- Carries the outer ends of two brush rollers and the track on one side of a pool robot.
- Datum: midway between the axles; y along, z up, x from the robot's middle plane.
- Axles at y = ±179.1. Each takes a keyed bush, pressed in from outside, with its flange at x = 177. It tapers from 34.59 mm outside there to 34.30 mm at x = 163. Its key, at the top, is 3 mm wide, 1.1 mm high and 6 mm long.
- Roller discs end at x = 161; track wheels start at x = 179, and the track's edge at x = 178.
- Chassis: deck at z = 59; screw bosses for 4.2 mm screws end at x = 170.8, at (±48, -17) and (±102, 24). Locating holes, 4.15 mm, in the wall near x = 161 at (±30, 24).
- Inside the track, two guide rollers run from x = 179 to 194.7 at (±92.7, -3.5). Their bore tapers from 10.6 mm at x = 179 to 10.3 mm at the outer end. A cover is screwed on at x = 195, there and at (0, -8).
- Track pull: 83 N at each axle, toward the other. On the poolside, full of water: 58 N upward at each.
- 40,000 a year, in chlorinated water.

Only 17 mm lies between roller discs and track, so the frame is a shallow tray 14 mm deep. It has a 2.5 mm skin, a rim and six upright ribs. Round ends of 35 mm radius surround the axles, and the middle rises to butt under the deck.

The longest overhang is from the outer screws to an axle, 77 mm. There 58 N gives 4,470 N mm, and the skin alone, 70 mm deep, sees 4,470/2,040 = 2.2 MPa. ASA is ample.

Two dowels locate the frame, so the four screws only clamp. Their heads sink below the outer face, clear of the guide rollers. Three standoffs grow from that face to x = 195. Two are journals for the guide rollers, with a shoulder behind each, and all three carry the cover's screws.

The frame is symmetrical about its middle, so one injection mould serves both sides of the robot.

CAD program (CadQuery, mm):

```python
"""Side frame, drawn lying flat: x, y and z here are the brief's y, z and x."""

import math
import cadquery as cq

SIDES = (-1, 1)  # toward either end of the frame
DRAFT = 1.0
FINE_DRAFT = 0.6  # bores, bosses and running faces
WALL = 2.5
COVE = 1.3
RIB_COVE = 0.6
PILOT = {2.9: 2.3, 3.5: 2.8, 4.2: 3.4}  # thread-forming screws, ISO 7049
CLEAR = {2.9: 3.2, 3.5: 3.9, 4.2: 4.6}
DECK_Z = 109
PITCH_R = 38
WHEEL_TEETH = 20
TRACK_TEETH = 80
TOOTH_PITCH = math.tau * PITCH_R / WHEEL_TEETH
AXLE_Y = (TRACK_TEETH - WHEEL_TEETH) * TOOTH_PITCH / 4
GUIDE_AT = [(side * 92.7, -3.5) for side in SIDES]
PLATE_SCREWS = [GUIDE_AT[0], (0, -8), GUIDE_AT[1]]
STANDOFF_D, STANDOFF_X = 10, 195
WHEEL_IN = 179
FRAME_IN, FRAME_OUT, FRAME_R, FRAME_ARM_Y = 163, 177, 35, 174
FRAME_SCREWS, FRAME_SEAT_X = [(side * y, z) for side in SIDES for y, z in ((48, -17), (102, 24))], 173.3  # sunk, and driven from outside
FRAME_DOWELS, DOWEL_D = [(side * 30, 24) for side in SIDES], 4
BUSH_D = 34.5
BUSH_KEY = (3, 2.2, 6)
BRUSH_R = 50
AXLE_Z = BRUSH_R
CHASSIS_WALL = 3
WELL_HALF = (161, 124)
WELL_Z = 20.5


def lean(length, angle=FINE_DRAFT):
    """How far a drafted face moves in over this length."""
    return length * math.tan(math.radians(angle))


def spread(solid, at):
    """Copies of a solid at these points."""
    return cq.Workplane("XY").pushPoints(at).eachpoint(lambda loc: solid.moved(loc))


def lathe(points, at=((0, 0),)):
    """Revolves a profile of (r, z) about upright axes."""
    one = cq.Workplane("XZ").polyline(points).close().revolve(360, (0, 0, 0), (0, 1, 0))
    return spread(one.val(), at)


def boss(d, root, tip, at=((0, 0),), draft=FINE_DRAFT):
    """Round bosses or cores, d across at the tip and wider toward the root."""
    return lathe([(0, root), (d / 2 + lean(abs(tip - root), draft), root), (d / 2, tip), (0, tip)], at)


def bore(d, z0, z1, at=((0, 0),)):
    """Plain holes from z0 to z1."""
    return boss(d, z0, z1, at, 0)


def pilot_profile(screw, mouth, floor):
    r, way = PILOT[screw] / 2 + lean(screw), math.copysign(1, floor - mouth)
    return [(0, mouth), (r + 0.4, mouth), (r, mouth + 0.4 * way), (r - lean(abs(floor - mouth)), floor), (0, floor)]


def pilot(screw, mouth, floor, at):
    """Pilot holes for a thread-forming screw, with a lead-in."""
    return lathe(pilot_profile(screw, mouth, floor), at)


def block(size, root, tip, at=((0, 0),), draft=FINE_DRAFT):
    """Ribs, pads or pockets of this size at the root, narrower toward the tip."""
    inset = lean(abs(tip - root), draft)
    one = (
        cq.Workplane("XY", origin=(0, 0, root))
        .rect(*size)
        .workplane(offset=tip - root)
        .rect(size[0] - 2 * inset, size[1] - 2 * inset)
        .loft()
    )
    return spread(one.val(), at)


def well_face(z):
    """The outside of the chassis wall with the locating holes, at this height; like DECK_Z and WELL_Z, it counts from 50 mm below the axles."""
    return WELL_HALF[0] + lean(z - WELL_Z)


def frame_outline(inset, z):
    """The side frame seen from the side: round ends about the axles, and a middle that rises to the deck."""
    deck = DECK_Z - AXLE_Z - inset
    arm, corner = FRAME_ARM_Y - inset, 7.5 - inset
    r, turn = FRAME_R - inset, math.acos((FRAME_ARM_Y + 12 - AXLE_Y) / (FRAME_R + 12))
    neck = (FRAME_R + 12) * math.sin(turn)
    end_x, end_y = AXLE_Y + r * math.cos(turn), r * math.sin(turn)
    return (
        cq.Workplane("XY", origin=(0, 0, z))
        .moveTo(-AXLE_Y, -r)
        .lineTo(AXLE_Y, -r)
        .tangentArcPoint((end_x, end_y), relative=False)
        .tangentArcPoint((arm, neck), relative=False)
        .lineTo(arm, deck - corner)
        .tangentArcPoint((arm - corner, deck), relative=False)
        .lineTo(corner - arm, deck)
        .tangentArcPoint((-arm, deck - corner), relative=False)
        .lineTo(-arm, neck)
        .tangentArcPoint((-end_x, end_y), relative=False)
        .tangentArcPoint((-AXLE_Y, -r), relative=False)
        .close()
    )


inside, axles = FRAME_OUT - WALL, [(side * AXLE_Y, 0) for side in SIDES]
ribs, rib_tip = [(side * y, 12) for side in SIDES for y in (15, 75, 135)], FRAME_IN + 1


def inside_corner(edge):
    """Whether this is a sharp edge at the foot of a screw boss or standoff, or where a rib meets the shell."""
    c = edge.Center()
    if edge.IsClosed():
        return edge.Length() < 50 and min(abs(c.z - inside), abs(c.z - FRAME_OUT)) < 0.01
    along_tip = abs(c.z - rib_tip) < 0.01 and abs(c.y - 12) < 1
    return any(abs(c.x - x) < 1 for x, _ in ribs) and not along_tip


part = frame_outline(0, FRAME_IN).extrude(FRAME_OUT - FRAME_IN, taper=DRAFT)
part = part.faces(">Z").edges().fillet(3.5)
part = part.cut(frame_outline(WALL, FRAME_IN).extrude(inside - FRAME_IN, taper=DRAFT))
part = part.union(boss(BUSH_D + 2 * WALL, inside, FRAME_IN, axles))
part = part.faces("|Z").filter(lambda face: abs(face.Center().z - inside) < 0.01).edges().fillet(COVE)

part = part.union(block((1.8, 2 * FRAME_R + 21), inside + 0.1, rib_tip, ribs))
part = part.union(boss(13.4, inside, FRAME_SEAT_X - WALL, FRAME_SCREWS))
part = part.union(boss(STANDOFF_D, FRAME_OUT, STANDOFF_X, PLATE_SCREWS))
part = part.edges().filter(inside_corner).fillet(RIB_COVE)

part = part.cut(lathe([(0, FRAME_IN), (BUSH_D / 2 - lean(FRAME_OUT - FRAME_IN), FRAME_IN), (BUSH_D / 2, FRAME_OUT), (0, FRAME_OUT)], axles))
part = part.cut(block((BUSH_KEY[0] + 0.2, BUSH_KEY[1] + 0.3), FRAME_OUT, FRAME_OUT - BUSH_KEY[2] - 0.3, [(y, BUSH_D / 2) for y, _ in axles]))
part = part.cut(boss(8.8, FRAME_OUT, FRAME_SEAT_X, FRAME_SCREWS))
part = part.cut(bore(CLEAR[4.2], FRAME_SEAT_X - WALL, FRAME_SEAT_X, FRAME_SCREWS))
for y, z in FRAME_DOWELS:
    part = part.union(boss(DOWEL_D, inside, well_face(AXLE_Z + z) - CHASSIS_WALL + 0.2, [(y, z)], draft=0.5))
part = part.union(boss(STANDOFF_D + 4, FRAME_OUT, WHEEL_IN - 0.3, GUIDE_AT))
part = part.cut(pilot(4.2, STANDOFF_X, FRAME_OUT, PLATE_SCREWS))

result = part
```
